In a robot's wrist joint, wires run along the axis through a hollow motor shaft that spins at 3,000 rpm. Your part turns with the joint's output, keeps the wires off the shaft and drives the output encoder.

Heights run from the output flange's mounting face toward the cap.
- Flange: 14 mm bore, from −4 to +1; it must hold your part for good.
- Motor shaft: 16 mm bore, from 1.5 to 67.5.
- Support bearing, 15 × 21 × 4: from 68 to 72.
- Encoder disc: from 72.5 to 74.5, 14 mm bore with a flat 6.7 mm from the axis. It must come off and go back to the same angle.
- Ring nut M14 × 0.5, 2.1 mm high: on the disc.
- Circuit board: at 77.

Finished plugs must pass a liner 11.95 mm outside. The load is bearing drag only. Make 3,000 a year.

The load is tiny and the room is narrow, so this is a thin 6061 tube, turned from drawn stock and anodised. The bore is 12 mm for the liner. The body is 14.98 mm, which slides into the bearing, leaves 0.5 mm to the spinning shaft all round and keeps a wall of 1.5 mm.

The flange end is 14.04 mm, a press fit in the 14 mm bore. The step up to the body stops against the flange and sets the height.

At 72.5 mm the tube steps down to 13.98 mm. The encoder disc rests on that shoulder and the nut clamps it. A flat 6.68 mm from the axis lets the disc on one way round only. It leaves 0.68 mm of wall, enough where only an encoder is turned. But 0.02 mm of play at the flat and 0.01 mm all round the seat let the disc turn almost 0.9° each way, so the flat alone misses the same angle. At the first fitting and at every refit, the disc must be turned clockwise against the flat and held there while the nut is tightened: it then stands at the same end of its play each time. If that is left out, the encoder's zero must be set again. Bearing seat, disc seat and thread are cut in one chucking, so that the encoder runs true. The tube ends at 76.6 mm, under the board.

The model, in CadQuery:

```python
"""Small cable tube."""

import cadquery as cq

PRESS = 0.04
KEY_PLAY = 0.02  # across the seats of bearing and encoder disc, and at the disc's flat
ROOM = 0.5
PILOT_H = 4
SPLINE_Z = 4
TUBE_D = 15
TUBE_BORE = 12
TUBE_END = 14
SHAFT_D = 20
BALL_W = 4
SPRING_H, SHIM_T = 0.5, 0.5
DECK_T = BALL_W + SPRING_H + SHIM_T
NOSE_SEAL_W = 3
NOSE_SEAL_Z = SPLINE_Z - NOSE_SEAL_W
SHIELD_T = 3.5
TUBE_BALL_Z = 13
CODE_Z = 19.5
OUTPUT_HUB_Z = TUBE_BALL_Z + BALL_W + ROOM
TUBE_FLAT = 6.7
NUT_H = 2.1
PILLAR_H = 22


class Size:
    """One of the two joint sizes."""

    def __init__(self, race_h, spline_h, hat_t, stator_h):
        self.race_z = SPLINE_Z + spline_h
        self.hat_z = self.race_z + race_h
        self.shield_z = self.hat_z + hat_t
        self.shoulder = self.shield_z + SHIELD_T
        self.stator_z = self.shoulder + ROOM
        self.stator_top = self.stator_z + stator_h
        self.wall = self.stator_top + ROOM
        self.deck = self.wall + DECK_T


SMALL = Size(race_h=15, spline_h=6, hat_t=2.5,  # size 14
             stator_h=18)


def cable_tube_section(s):
    """Pressed into the flange; at its far end the bearing's seat, and the encoder disc's seat with the thread for its nut."""
    end, r, seat, hub_z, top = (TUBE_END + PRESS) / 2, (TUBE_D - KEY_PLAY) / 2, (TUBE_END - KEY_PLAY) / 2, s.deck + OUTPUT_HUB_Z, s.deck + CODE_Z + NUT_H
    return [(TUBE_BORE / 2, -PILOT_H), (end, -PILOT_H), (end, NOSE_SEAL_Z), (r, NOSE_SEAL_Z), (r, hub_z), (seat, hub_z), (seat, top), (TUBE_BORE / 2, top)]


def flat(x, low, high):
    """A flat on the +x side of a shaft."""
    return cq.Workplane("XY", origin=(x, 0, low)).box(2, SHAFT_D, high - low, centered=(False, True, False))


s = SMALL

result = (
    cq.Workplane("XZ")
    .polyline(cable_tube_section(s)).close()
    .revolve(360, (0, 0, 0), (0, 1, 0))
    .faces("<Z or >Z").edges().chamfer(0.3)
    .cut(flat(TUBE_FLAT - KEY_PLAY, s.deck + OUTPUT_HUB_Z, s.deck + PILLAR_H))
)
```
